A fuse cutout of under 8 kg hangs from a flat, level crossarm bracket by this one earthed part, held by a single M12 carriage bolt, with its insulator leaning 35 degrees from plumb, top outward. The part is cemented into the insulator's side, in a cavity 28 mm across whose floor lies 16 mm beyond the insulator's axis and whose cement ends 36 mm before it; two flutes, 16 mm wide, reach 18 mm to either side of the cavity's axis. A hook stick slams the holder with 300 N, square to the insulator, 153 mm above the cavity's axis, and the holder's fall ends in a harder knock; the insulator's live ends start 163 mm above and 168 mm below that axis and need 120 mm of air, the weather is rain and sleet at −40 to +55 °C, and 20,000 are made a year.

One bolt and one cemented root carry everything, so I forge the part in a single piece from S355 and galvanise it.

The tail is bent 35 degrees, so it lies flat against the level bracket while the insulator leans. It is 32 x 9 mm with a 13.5 mm hole for the M12 bolt. The hole ends up 42 mm below the cavity's axis, so the slam has a lever of 153 + 42 = 195 mm: 300 N x 195 mm / 382 mm³ = 153 MPa in the tail beside the bracket.

The fall is worse. I estimate up to 315 MPa against a yield of 355, and that counts on some give in the bracket. A drop test must confirm it.

In the cement, the 20 mm stem has four rounded ribs at 11 mm pitch against pulling out. Two fins, 29 mm across and 6 mm thick, stand in the flutes and stop it turning. Rounded edges on both suit the dies and spare the cement sharp corners.

The part in build123d (millimetres):

```python
"""Mounting insert, drawn upside down: +Z points down the insulator as it hangs on the pole.

The origin is where the cavity's axis meets the insulator's; +X runs out of the cavity, toward the bracket.
"""

from build123d import *

STEM_D, STEM_FROM, STEM_TO = 20, -12, 42
RIB_D, RIB_PITCH, RIBS, FIN_L, FIN_W, FIN_T = 16, 11, 4, 40, 29, 6
TAIL_START, TAIL_ANGLE, TAIL_LENGTH, TAIL_W, TAIL_T = (60, 0, 6), 35, 79, 32, 9
MOUNT_HOLE = 13.5  # for the M12 bolt of a crossarm bracket to IEEE C37.42


def rounded(*corners):
    """An outline from corners (x, y) or (x, y, radius)."""
    with BuildSketch() as outline:
        Polygon(*[c[:2] for c in corners], align=None)
        for x, y, radius in (c for c in corners if len(c) == 3):
            fillet(outline.vertices().sort_by_distance((x, y))[0], radius)
    face = outline.face()
    return face if face.normal_at().Z > 0 else -face


TAIL = Pos(TAIL_START) * Rot(0, -TAIL_ANGLE, 0)
MOUNT_AT = TAIL_LENGTH - TAIL_W / 2

ribs = [(STEM_FROM + 3 + k * RIB_PITCH + x, d / 2, 3) for k in range(RIBS) for x, d in ((0, STEM_D), (4, STEM_D), (7.5, RIB_D))]
with BuildPart() as insert:
    with BuildSketch():
        add(rounded((STEM_FROM, 0), *ribs, (STEM_FROM + 3 + RIBS * RIB_PITCH, STEM_D / 2, 3), (STEM_TO, STEM_D / 2), (STEM_TO, 0)))
    revolve(axis=Axis.X)
    with Locations((STEM_FROM + 1 + FIN_L / 2, 0)):  # fins against turning in the cement
        fins = Box(FIN_L, FIN_W, FIN_T, mode=Mode.PRIVATE)
    add(fins.solid().fillet(FIN_T / 2 - 0.5, fins.edges()))
    with BuildSketch(Plane.YZ.offset(STEM_TO)):
        Circle(STEM_D / 2)
    with BuildSketch(Plane(TAIL * Location(Plane.YZ))) as section:
        SlotOverall(TAIL_W, TAIL_T)
    loft()
    extrude(section.sketch, amount=MOUNT_AT)
    with BuildSketch(Plane(TAIL * Pos(MOUNT_AT, 0) * Location(Plane.YZ))):
        SlotOverall(TAIL_W, TAIL_T)
        split(bisect_by=Plane.YZ)
    revolve(axis=Axis.Z.located(TAIL * Pos(MOUNT_AT, 0)), revolution_arc=-180)
    with Locations(TAIL * Pos(MOUNT_AT, 0)):
        Cylinder(MOUNT_HOLE / 2, 2 * TAIL_T, mode=Mode.SUBTRACT)

result = insert.part
```
